Each link of a small robot's nylon tracks needs a pad that grips smooth indoor floors, driving straight and turning on the spot, when it scrubs sideways. The link's outer face is flat, 20.9 mm long and 27.2 mm wide, centred between hinges 22.9 mm apart; neighbouring links carry the same pads and fold away by up to 42° round the wheels. With the robot leaning on its front wheels, one pad may carry 28 N. The robots take 250 pads a year.

At 250 a year a moulded pad would not repay its tool, so I laser-cut it from 2 mm rubber sheet and glue it to the link.

The shape is a chevron, 27 mm wide. A straight bar across the link would leave a gap at every hinge for the track to drop into. Here each arm is 12.5 mm long in the direction of travel and sweeps back by 12 mm, so somewhere across the width there is rubber under almost the whole pitch. The slanted edges also face partly sideways, which helps when the robot turns.

With its corners rounded the pad is 22 mm long. It stays within its own 22.9 mm pitch and does not bridge a hinge. Its area is about 330 mm², so 28 N presses with less than 0.1 MPa, light for both the rubber and the glue.

The part in OpenSCAD (millimetres):

```openscad
// Tread pad.

$fn = 96;

PAD_T = 2;
PAD_W = 27;
PAD_ARM = 12.5;
PAD_SWEEP = 12;

function unit(v) = v / norm(v);

// The points of the arc of radius r that rounds corner p, between its neighbours.
function corner_arc(before, p, after, r, steps = 24) =
    let (
        a = unit(before - p),
        b = unit(after - p),
        inward = unit(a + b),
        half = acos(a * b) / 2,
        centre = p + inward * r / sin(half),
        middle = atan2(-inward[1], -inward[0]),
        sweep = sign(cross(-a, b)) * (90 - half)
    )
    [for (i = [0 : steps])
        let (angle = middle + sweep * (2 * i / steps - 1))
        centre + r * [cos(angle), sin(angle)]];

function xy(c) = [c[0], c[1]];

// A polygon. A corner's third number, or else r, rounds it.
module outline(corners, r) {
    n = len(corners);
    polygon([
        for (i = [0 : n - 1])
            let (c = corners[i])
            each corner_arc(
                xy(corners[(i + n - 1) % n]), xy(c), xy(corners[(i + 1) % n]),
                len(c) > 2 ? c[2] : r
            )
    ]);
}

module pad_outline() {
    nose = (PAD_ARM + PAD_SWEEP) / 2;
    tail = -(PAD_ARM + PAD_SWEEP) / 2;
    outline([
        [nose, 0, 3],
        [nose - PAD_SWEEP, PAD_W / 2],
        [tail, PAD_W / 2, 1.2],
        [tail + PAD_SWEEP, 0],
        [tail, -PAD_W / 2, 1.2],
        [nose - PAD_SWEEP, -PAD_W / 2]
    ], r = 2);
}

module pad() {
    linear_extrude(PAD_T) pad_outline();
}

pad();
```
